The sheet-steel nose of a mobile robot stands ahead of its chassis, and one bracket on each side holds it. Positions are x from the robot's middle and y forward from the chassis's front plate.

1. The nose's inner face is upright and swept back 27° in plan. It runs through (150, 95.9) and (302, 18.4).
2. Two M6 screws come through it, square to the face, at (180, 80.6) and (287, 26.1), 183 mm above the floor. They are turned from outside, and nobody can hold a nut behind.
3. The front plate is steel, flat, and free to x = 317 and up to 218 mm above the floor.
4. Each side bears about 40 N of nose and hood, plus the squeeze of the hood's seal.
5. 120 a year, left and right together.

The bracket has to bridge a wedge: 96 mm deep at one end and 18 mm at the other. One strip of 4.76 mm S235, 24 mm high, does it with two folds. The face lies along the nose at 27°, and a leg at each end runs straight back to the front plate, where it is welded.

Standing on edge, the strip is stiff against weight. Even if the long leg carried all 40 N at 96 mm, the stress would be about 8 MPa. The squeeze of the hood's seal comes on top, but at that lever the leg yields only at about 1,100 N.

The screws need captive threads, so two M6 weld nuts sit behind the face, with their collars in 8 mm holes. The outer hole's edge is only about 7 mm from the start of a bend, so I drill both holes after folding, when they can't be drawn out of shape.

The strip is symmetrical about its mid-height. Turned over, it fits the other side, so one part serves both.

The part in build123d (millimetres):

```python
"""Nose bracket, as it stands on the robot's left. x is from the robot's middle, but y points backward, with the front plate's face at y = 8.24.
z = 0 is the strip's mid-height, 183 above the floor."""

from math import atan2, cos, radians, sin, tan
from build123d import *

SKIN = 1.9  # hood, lid, nose and rear panel
WEB = 4.76
WELD_NUT = {6: (11, 5, 8, 0.75), 8: (14, 6.5, 10.5, 0.9), 12: (19, 10, 14.8, 1.4)}  # DIN 929: flats, height, hole for the collar, collar's height
WELD_HOLE = {d: sizes[2] for d, sizes in WELD_NUT.items()}
SWEEP = 27  # side facets, in plan
FACET_HALF, TIP_Y = 123, -144
NOSE_TOP = 276
NOSE_CREASE = 197
UNDERCUT = 36
NOSE_SCREWS = (181, 288)
DRIVE_Y = 528
CASTER_Y = (DRIVE_Y - 420, DRIVE_Y + 290)
BAY = 190  # length of a caster bay
WALL_Y = [y + s * (BAY + WEB) / 2 for y in CASTER_Y for s in (-1, 1)]  # middles of the four plates that stand across
FRAME_FRONT = WALL_Y[0] - WEB / 2
X, Y, Z = Vector(1, 0, 0), Vector(0, 1, 0), Vector(0, 0, 1)


def fold(t, inward, first, *leaves):
    """One sheet, t thick, folded with an inside radius of t. Faces are outlines on its outer side, drawn to sharp corners.
    A leaf is (number of the face that it hangs on, outline), and its outline begins with the two ends of its bend."""
    outlines = [[Vector(p) for p in points] for points in (first, *(points for _, points in leaves))]
    faces = [Face(Wire.make_polygon(points)) for points in outlines]
    normals = [faces[0].normal_at() * (1 if faces[0].normal_at().dot(inward) > 0 else -1)]
    plates, bends = [Solid.extrude(faces[0], normals[0] * t)], []

    def strip(a, u, out, start, end, depth):
        corners = [a + u * s + out * d - u.cross(out) * 2 * t for s, d in ((start, -depth), (end, -depth), (end, 2), (start, 2))]
        return Solid.extrude(Face(Wire.make_polygon(corners)), u.cross(out) * 4 * t)

    for k, (parent, _) in enumerate(leaves, 1):
        a, b, c = outlines[k][:3]
        u, n, length = (b - a).normalized(), normals[parent], (b - a).length
        out = u.cross(n) * (-1 if faces[parent].is_inside((a + b) / 2 + u.cross(n) * 2, 0.01) else 1)
        on = (c - a - u * (c - a).dot(u)).normalized()
        turn = atan2(on.dot(n), on.dot(out))
        back = (2 * t if turn > 0 else t) * tan(abs(turn) / 2)
        normals.append(n * cos(turn) - out * sin(turn))
        plates.append(Solid.extrude(faces[k], normals[k] * t) - strip(a, u, -on, -50, length + 50, back))
        ends = []
        for end, way in ((0, -1), (length, 1)):
            relief = faces[parent].is_inside(a + u * (end + way * 14) - out * 2, 0.01)
            ends.append(end + way * (2 * t if relief else 14 + 2 * back))
            if relief:
                plates[parent] -= strip(a, u, out, *sorted((end, ends[-1])), back + t)
        plates[parent] -= strip(a, u, out, *ends, back)
        bends.append((parent, k, a, u, out, on, turn, back))
    for parent, k, a, u, out, on, turn, back in bends:
        root, n = a - out * back, normals[parent]
        spans = [[(v - p).dot(u) for v in map(Vector, plates[i].vertices()) if (v - p).cross(u).length < 1e-4] for i, p in ((parent, root), (k, a + on * back))]
        start, end = max(map(min, spans)), min(map(max, spans))
        section = Face(Wire.make_polygon([root + u * start, root + u * end, root + u * end + n * t, root + u * start + n * t]))
        axis = Axis(root + n * (2 * t if turn > 0 else -t), out.cross(n) * (1 if turn > 0 else -1))
        plates.append(Solid.revolve(section, abs(turn) / radians(1), axis))
    return plates[0].fuse(*plates[1:]).clean()


def lip(a, b, way, length, inset=(0, 0), mitre=(0, 0)):
    """Outline of a flange on the edge from a to b."""
    a, b = Vector(a), Vector(b)
    u = (b - a).normalized()
    way = (way - u * way.dot(u)).normalized() * length
    a, b = a + u * inset[0], b - u * inset[1]
    return [a, b, b + way - u * mitre[1], a + way + u * mitre[0]]


def place(origin, z_dir=Z, x_dir=None):
    return Plane(origin, x_dir=x_dir or (Y if abs(Vector(z_dir).X) > 0.99 else X), z_dir=z_dir).location


def nose_point(x, z):
    """On the nose's outer face; x = None gives the left corner of the middle facet."""
    inset = UNDERCUT * min((NOSE_TOP - z) / (NOSE_TOP - NOSE_CREASE), 1)
    corner = FACET_HALF - inset * tan(radians(SWEEP / 2))
    x = corner if x is None else x
    return Vector(x, TIP_Y + inset + max(abs(x) - corner, 0) * tan(radians(SWEEP)), z)


def swept(s, angle):
    """Along a face that is swept back in plan, toward +x, and its outward normal."""
    a = radians(angle)
    return Vector(cos(a), s * sin(a), 0), Vector(s * sin(a), -cos(a), 0)


along, out = swept(1, SWEEP)
a, b = (nose_point(x, NOSE_CREASE) - out * SKIN - Z * NOSE_CREASE for x in (NOSE_SCREWS[0] - 30, NOSE_SCREWS[1] + 15))
h = Z * 12
with BuildPart() as p:
    add(fold(WEB, Y, [a + h, b + h, b - h, a - h], *((0, lip(end + h, end - h, Y, FRAME_FRONT - end.Y)) for end in (a, b))))
    with Locations([place(nose_point(x, NOSE_CREASE) - out * SKIN - Z * NOSE_CREASE, out, along) for x in NOSE_SCREWS]):
        Hole(WELD_HOLE[6] / 2, WEB)

result = p.part
```
